Design the carrier that holds the palm's two studded cover plates in front of a toy robot hand's gears. Measure from its lower left fixing point. Four 4.8 mm snap pins come from behind at x = 0 and 32 mm, y = 16 and 32 mm. On the front, push-in studs with the same shank hold the upper cover at x = 0 and 32, y = 8, 24 and 48 mm, and the lower cover at x = 0, 16 and 32, y = 0. Pins and studs have a 5.7 mm collar that sinks about 0.6 mm into the face they enter, and lips at the tip that catch 0.7 mm short of the far face. From the tubes behind to the covers in front there is 8 mm. The worst load comes in assembly, when a child pushes a stud into a corner hole with about 25 N: 10 N for the grip of its shank and 15 N for its snap lips. A cover is then pressed home with about 10 N on each stud. 30,000 a year.

All thirteen fixings lie on the edge of a 32 x 48 mm rectangle on an 8 mm grid, so a closed frame reaches them and the middle can stay open. It has 5 x 7 holes, bars 7.4 mm wide and a thickness of 7.8 mm. Filling the 24.6 x 40.6 mm opening would add 8 g and a thick slab that sinks as it cools.

Pushing in a corner stud puts 25 N on one long bar, 16 mm from the nearest pin: 400 N mm. Through a recessed hole the modulus is about 20 mm³, so the stress is 20 MPa, about half of what ABS yields at, and only for a moment. Pressing on the lower cover puts 30 N on the bottom bar, 15 N on each long bar: 240 N mm and 12 MPa.

Every grid point has a hole, used or not, so the frame can't be fitted the wrong way round. The mould parts in mid-thickness.

The part in CadQuery (millimetres):

```python
"""Deck frame. The origin is at its centre, in mid-thickness, with the covers toward +Z; the lower left fixing point is at x = -16, y = -24."""

from math import radians, tan
import cadquery as cq

U = 8.0  # grid pitch
BEAM_W = 7.4
BEAM_T = 7.8
HOLE_D, RECESS_D, RECESS_H = 4.9, 6.0, 0.7
SEAM = 0.1
LEAD_IN = 0.4
DRAFT = 0.7
SLOPE = tan(radians(DRAFT))


def turned(*side):
    """A solid about Z from the (radius, z) points of its side."""
    return (
        cq.Workplane("XZ")
        .polyline([(0, side[0][1]), *side, (0, side[-1][1])])
        .close()
        .revolve(360, (0, 0), (0, 1))
    )


def pin_hole(thick=BEAM_T):
    """What a pin hole takes out: the bore, and a recess for the collar at each end."""
    land, out = thick / 2 - RECESS_H, thick / 2 + SEAM / 2
    side = [
        (HOLE_D / 2, land - LEAD_IN / 2),
        (HOLE_D / 2 + LEAD_IN / 2, land),
        (RECESS_D / 2 - SEAM / 2, land),
        (RECESS_D / 2, out),
    ]
    return turned(*[(r, -z) for r, z in reversed(side)], *side)


across = 5
along = 7

w, h = (across - 1) * U / 2, (along - 1) * U / 2
spots = [
    (i * U - w, j * U - h)
    for i in range(across)
    for j in range(along)
    if i in (0, across - 1) or j in (0, along - 1)
]

# The outside, with draft from the parting in its middle
frame = (
    cq.Workplane("XY")
    .rect(2 * w, 2 * h)
    .offset2D(BEAM_W / 2)
    .extrude(BEAM_T / 2, taper=DRAFT)
    .mirror("XY", union=True)
)

# The opening is narrowest at the parting
spread = BEAM_T * SLOPE
opening = (
    cq.Workplane("XY", origin=(0, 0, -BEAM_T / 2))
    .rect(2 * w - BEAM_W + spread, 2 * h - BEAM_W + spread)
    .extrude(BEAM_T / 2, taper=DRAFT)
    .mirror("XY", union=True)
)

hole = pin_hole().val()
holes = cq.Workplane("XY").pushPoints(spots).eachpoint(lambda loc: hole.moved(loc))

result = frame.cut(opening).cut(holes)
```
